Air at up to 0.7 MPa drives this piston 2.1 mm to and fro in a 6 mm bore, pushing 19.8 N and pulling 15 N on two levers that share one cross pin. From the rear stop, a 2.5 mm boss, the pin's axis lies 16.4 mm ahead with the piston fully back; the pin is 1.5 mm thick and 2.5 mm long, and one lever's leaf runs on each side of the mid-plane, the two leaves 1.05 mm apart and, beside the rod, reaching up to 1.8 mm behind the pin's axis. A 0.8 mm bumper round the rod meets a fixed face 5.7 mm ahead of the stop, the rod passes a 3.0 mm guide bore and a U-cup seal that goes on over its free end and sits 9.2 to 11.2 mm ahead of the stop, the bore is sealed by a 6 × 3.4 × 1 mm ring, and nothing may pass 20.6 mm at full stroke. Yearly need: 10,000.

Head and rod are turned in one chucking from 303 bar, so they are concentric and need no joint. The flats and the pin hole follow.

The head is 5.94 mm across and 2.8 mm long: the fixed face at 5.7 mm, less the stroke and the bumper, leaves just that. Its groove is 1.2 mm wide with a 3.4 mm floor. The rod is 2.96 mm, for 0.04 mm of play in its guide.

Two flats leave a 0.9 mm blade between the levers' leaves. Its section beside the pin is about 1.3 mm², so 19.8 N makes only 15 MPa. The flats run out in 30° ramps and the tip is tapered, which lifts the seal's lip over instead of cutting it. The pin goes in afterwards, pressed into a 1.48 mm hole. The rod ends 1.5 mm beyond the pin, at 20.0 mm when fully forward.

The part in FreeCAD (millimetres):

```python
"""Piston, with Z forward from its rear face.

HOLDER_Z, SHAFT_Z, PIN_Z and PISTON_Z count from the gripper's rear face, 5.6 mm behind the rear stop.
The sizes of the gripper's fingers and levers serve only to work out the stroke and the pin's place.
"""

import math
import FreeCAD as App
import Part
from FreeCAD import Vector

PISTON_D, PISTON_REAR_LAND, PISTON_FRONT_LAND, PISTON_GROOVE_D, PISTON_GROOVE_W = 5.94, 1.0, 0.6, 3.4, 1.2
PISTON_LEN = PISTON_REAR_LAND + PISTON_GROOVE_W + PISTON_FRONT_LAND
ROD_BORE, ROD_PLAY = 3.0, 0.04
ROD_D = ROD_BORE - ROD_PLAY
ROD_TIP, ROD_CHAMFER = 1.5, 0.35
BLADE_T, BLADE_BACK, RAMP_ANGLE = 0.9, 2.3, 30.0  # the rod's tip and the blade's shoulders slope so, and lift the rod seal's lip as it is put on
PIN_HOLE = 1.48
BUMPER_T = 0.8
HOLDER_Z = 11.3
BREAK = 0.1
GAP_CLOSED = 8.0
TRAVEL = 2.0
POST = 4.0
POST_X = (GAP_CLOSED + POST) / 2
STOPPER_T = 0.5
STOPPER_GAP = 0.4
FOOT_LEN = POST_X + POST / 2 - STOPPER_T - STOPPER_GAP / 2
FOOT_OUT, FOOT_IN = POST / 2, POST / 2 - FOOT_LEN
SHAFT_X = 5.6
SHAFT_Z = 23.3
TIP_REACH = 5.4
TIP_X = POST_X + (FOOT_OUT + FOOT_IN) / 2
LEAN_CLOSED, LEAN_OPEN = (math.asin((SHAFT_X - x) / TIP_REACH) for x in (TIP_X, TIP_X + TRAVEL))
STROKE = SHAFT_X * (math.tan(LEAN_CLOSED) - math.tan(LEAN_OPEN))
PIN_Z = SHAFT_Z - SHAFT_X * math.tan(LEAN_CLOSED)
PISTON_Z = HOLDER_Z - BUMPER_T - STROKE - PISTON_LEN
ROD_TO_PIN = PIN_Z - PISTON_Z - PISTON_LEN


def turned(profile):
    """A solid of revolution about Z from (diameter, z) corners."""
    points = [Vector(0, d / 2, z) for d, z in profile]
    face = Part.Face(Part.makePolygon(points + points[:1]))
    return face.revolve(Vector(0, 0, 0), Vector(0, 0, 1), 360)


pin_z, groove_end, slope = PISTON_LEN + ROD_TO_PIN, PISTON_REAR_LAND + PISTON_GROOVE_W, math.tan(math.radians(RAMP_ANGLE))
end, root = pin_z + ROD_TIP, pin_z - BLADE_BACK
piston = turned([
    (0, 0), (PISTON_D - 4 * BREAK, 0), (PISTON_D, 2 * BREAK), (PISTON_D, PISTON_REAR_LAND), (PISTON_GROOVE_D, PISTON_REAR_LAND),
    (PISTON_GROOVE_D, groove_end), (PISTON_D, groove_end), (PISTON_D, PISTON_LEN - BREAK), (PISTON_D - 2 * BREAK, PISTON_LEN),
    (ROD_D, PISTON_LEN), (ROD_D, end - ROD_CHAMFER / slope), (ROD_D - 2 * ROD_CHAMFER, end), (0, end)])

# two flats, each running out in a ramp, leave the blade that carries the pin
corners = [(BLADE_T / 2, root), (ROD_BORE / 2, root - (ROD_BORE - BLADE_T) / 2 / slope), (ROD_BORE / 2, end), (BLADE_T / 2, end)]
for side in (1, -1):
    points = [Vector(-ROD_D, side * y, z) for y, z in corners]
    flat = Part.Face(Part.makePolygon(points + points[:1])).extrude(Vector(2 * ROD_D, 0, 0))
    piston = piston.cut(flat)

piston = piston.cut(Part.makeCylinder(PIN_HOLE / 2, ROD_D, Vector(0, -ROD_D / 2, pin_z), Vector(0, 1, 0)))

result = piston
Part.show(result)
```
